- Carries the guide rail at the end of a bed section, on top of a 110 mm square steel tube. It fills a 600 mm length.
- Datum: the rail's centreline and the section's end. The tube's flat top reaches 64 mm inboard and 30 mm outboard of that line.
- Rail: 23 mm wide, underside 12 mm above the tube, M6 screws every 60 mm from 30 mm. It must lie straight without being aligned by eye.
- The guide block passes 5.5 mm above the rail's underside and reaches 24 mm to each side.
- An end stop may stand here: two M10 screws on the centreline, 60 and 120 mm from the end. The same piece must serve either end of a section.
- Loads: a block presses with 17 kN or lifts with 15 kN; the stop takes 8 kN along the rail, 60 mm up.
- Need: 640 a year.

A welded tube is neither flat nor straight enough for a profile rail, so the seat is a bar welded to it and machined afterwards. S235 flat bar welds well to the tube. Milling and grinding follow stress relief, so the weld's distortion is cut away.

The finished bar is 35 mm wide and 12 mm thick under the rail. On the outboard side a shoulder rises 4 mm, its face 11.5 mm from the centreline, exactly half the rail's width. The rail is pushed against it and is straight. At 4 mm it stays 1.5 mm below the passing block.

Ten M6 threads follow the rail's pitch. Four M10 threads, two near each end, take a stop whichever way round the seat lies. All go right through, and the tap runs on into the tube's wall, so the screws grip over the seat's full 12 mm.

The bar is 598 mm long, which leaves 1 mm free at each end of its place.

The model, in build123d:

```python
"""Short rail seat."""

import math
from collections import namedtuple
from build123d import *

UP = (0, 0, 1)
DOWN = (0, 0, -1)
CUT = Mode.SUBTRACT
COARSE_PITCH = {4: 0.7, 5: 0.8, 6: 1, 8: 1.25, 10: 1.5, 12: 1.75, 16: 2, 20: 2.5}
LEAD_IN = 0.5
Holes = namedtuple("Holes", "kind d depth along points blind pitch sink", defaults=[False, None, None])


def grid(xs, ys, zs):
    return [(x, y, z) for x in xs for y in ys for z in zs]


def both(half, middle=0):
    return (middle - half, middle + half)


SET_BACK = 1  # at each end of a seat or deck
SEAT_X = (-15, 20)
SEAT_H = 12
SEAT_L, END_SEAT_L = 900, 600  # seats are welded on in lengths that the mill's travel covers
SHOULDER_H = 4  # both rails and the rack lie against shoulders that are ground in one setting with their seats
RAIL_W = 23
RAIL_PITCH = 60
STOP_Y = 90
STOP_SCREW_Y = 30


def slab(xs, ys, zs, mode=Mode.ADD):
    """A box between two values on each axis."""
    with Locations((min(xs), min(ys), min(zs))):
        Box(*(max(v) - min(v) for v in (xs, ys, zs)), align=Align.MIN, mode=mode)


def rod(d, length, points, along=UP, mode=Mode.ADD):
    """Cylinders that start at the points."""
    with Locations(*[Plane(p, z_dir=along) for p in points]):
        Cylinder(d / 2, length, align=(Align.CENTER, Align.CENTER, Align.MIN), mode=mode)


def pilot(row):
    """Diameter and full depth of the drill that starts a hole."""
    if row.kind == "tap":
        pitch = row.pitch or COARSE_PITCH[row.d]
        return round(row.d - pitch + 0.01, 1), row.depth + 3 * pitch * row.blind
    return round(row.d - 0.2 * (row.kind == "ream"), 1), row.depth


def mouth(row):
    """Diameter of a hole's countersink or lead-in, if it has one."""
    return row.d + 2 * LEAD_IN if row.kind == "ream" else row.sink


def drill_point(d):
    return d / 2 / math.tan(math.radians(118 / 2))


def cut_holes(table):
    for row in table:
        rod(row.d, row.depth, row.points, row.along, CUT)
        if row.blind:
            d, depth = pilot(row)
            rod(d, depth, row.points, row.along, CUT)
            with Locations(*[Plane(p, z_dir=row.along).offset(depth) for p in row.points]):
                Cone(d / 2, 0, drill_point(d), align=(Align.CENTER, Align.CENTER, Align.MIN), mode=CUT)
        if mouth(row):
            with Locations(*[Plane(p, z_dir=row.along) for p in row.points]):
                Cone(mouth(row) / 2, row.d / 2, (mouth(row) - row.d) / 2, align=(Align.CENTER, Align.CENTER, Align.MIN), mode=CUT)


def seat_holes(length, x, z, depth, start=0):
    """Tapped through seat and beam: the size 25 rail's pattern, and a stop block's wherever a section may end."""
    stops = [start + y + v for y in (STOP_Y, length - STOP_Y) for v in both(STOP_SCREW_Y)]
    rail = Holes("tap", 6, depth, DOWN, grid([x], range(start + RAIL_PITCH // 2, start + length, RAIL_PITCH), [z]))
    return [rail] if length == SEAT_L else [rail, Holes("tap", 10, depth, DOWN, grid([x], stops, [z]))]


length = END_SEAT_L

with BuildPart() as part:
    slab(SEAT_X, (SET_BACK, length - SET_BACK), (0, SEAT_H + SHOULDER_H))
    slab((SEAT_X[0], RAIL_W / 2), (0, length), (SEAT_H, SEAT_H + SHOULDER_H), CUT)
    cut_holes(seat_holes(length, 0, SEAT_H, SEAT_H))

result = part.part
```
